Spatter gets into the joint behind a 610 mm welding chuck and round its key sockets. We want a shield round the chuck's back half that turns with it.

Datum: the front face of the plate that carries the chuck, counted forward.

- The chuck's rim has a radius of 304.85 mm, and its front is at 100 mm.
- Open jaws slide out over the rim from 68 mm forward.
- Two key sockets, opposite each other, are centred at 33 mm. Their heads are 44 mm across, and a hand key must get in squarely.
- A flat flange, 3 mm thick with an inside radius of 306 mm, lies on the face and carries the shield.

It turns at under 5 rpm and sees only hot spatter and the odd knock. Two a machine, 120 a year.

I use a strip of 3 mm DC01, laser-cut, rolled to a ring and welded shut. At 120 a year that needs no tool. The laser only marks the notches on the flat strip: with 7 of its 57 mm left there, it would kink in the rolls. They are cut out with a hand plasma torch once the ring is welded shut.

The inside radius is 306 mm, the same as the flange's, so the ring stands on the flange's inner edge for welding. It clears the chuck's rim by 1.15 mm.

It starts on the flange at 3 mm and ends at 60 mm, 8 mm short of where the jaws come out. The jaws can therefore open fully over it.

Two notches, about 100 mm wide, are open to the front, so the key goes in without threading it through a hole. They begin at 10 mm, just below the socket's head, and leave 7 mm of band to keep the ring closed. It is powder-coated after welding.

Left open, the notches would bare both key sockets to spatter, and the band would guard only the joint behind the chuck. So each notch takes a cover that comes off for the key. The cover is a separate part, and I ask its designer for this: the piece cut from the notch, some 2 mm smaller at its cut edges for the torch, welded to a 3 mm strap 130 mm long and 53 mm wide, bent to the band's outside and flush with its front. The strap laps the band by 13.5 mm at each side and by 3 mm at the back. The piece keeps the band's 1.15 mm from the rim, where the strap alone would leave 4.15 mm open to the front. The two are welded along their front edge only, so that no bead holds the strap off the band.

Two M5 x 6 button-head screws hold each cover, in tapped holes of the band at 20 mm. They end flush with its inside; an M5 x 8 would stand 2 mm further in and meet the rim. The strap needs a slot for each screw, 5.5 mm wide and open to the back. The slots are 116.5 mm apart on the flat strap, and the screws sit 13 mm from its back edge. With the screws eased by a turn, the cover slides off forward and the screws stay in the band. The laser cuts the four 4.2 mm core holes in the flat strip, and they are tapped after powder-coating.

CAD program (CadQuery, mm):

```python
"""Chuck band. The face that carries the chuck, from which the brief counts, lies at z = 100; +z is forward."""

from math import cos, radians, sin
import cadquery as cq

SIDES = (-1, 1)


def polar(r, angles):
    return [(r * cos(radians(a)), r * sin(radians(a))) for a in angles]


GUARD_R = 335
FACE_Z = 75
FACE_T = 25
FACE_TOP = FACE_Z + FACE_T
BAND_R, BAND_T, BAND_FRONT, NOTCH_ANGLE, NOTCH_Z = 306, 3, 160, 19, 110
KEY_ANGLES = (90, 270)
COVER_SCREW_ANGLE, COVER_SCREW_Z = 10.75, 120  # M5 x 6 for the key covers, each side of a notch's middle; longer ones would meet the chuck
COVER_THREAD = 5  # drawn at its full diameter

BAND_Z = FACE_TOP + BAND_T


def make_chuck_band():
    """Keeps spatter off the chuck's back half; the notches are for its key."""
    band = (
        cq.Workplane("XY", origin=(0, 0, BAND_Z))
        .circle(BAND_R + BAND_T)
        .circle(BAND_R)
        .extrude(BAND_FRONT - BAND_Z)
    )
    screw_hole = (
        cq.Workplane("YZ", origin=(BAND_R - 1, 0, COVER_SCREW_Z))
        .circle(COVER_THREAD / 2)
        .extrude(BAND_T + 2)
    )
    for a in KEY_ANGLES:
        notch = (
            cq.Workplane("XY", origin=(0, 0, NOTCH_Z))
            .polyline([(0, 0), *polar(GUARD_R, [a + s * NOTCH_ANGLE / 2 for s in SIDES])])
            .close()
            .extrude(BAND_FRONT)
        )
        band = band.cut(notch)
        for s in SIDES:
            band = band.cut(screw_hole.rotate((0, 0, 0), (0, 0, 1), a + s * COVER_SCREW_ANGLE))
    return band


result = make_chuck_band()
```
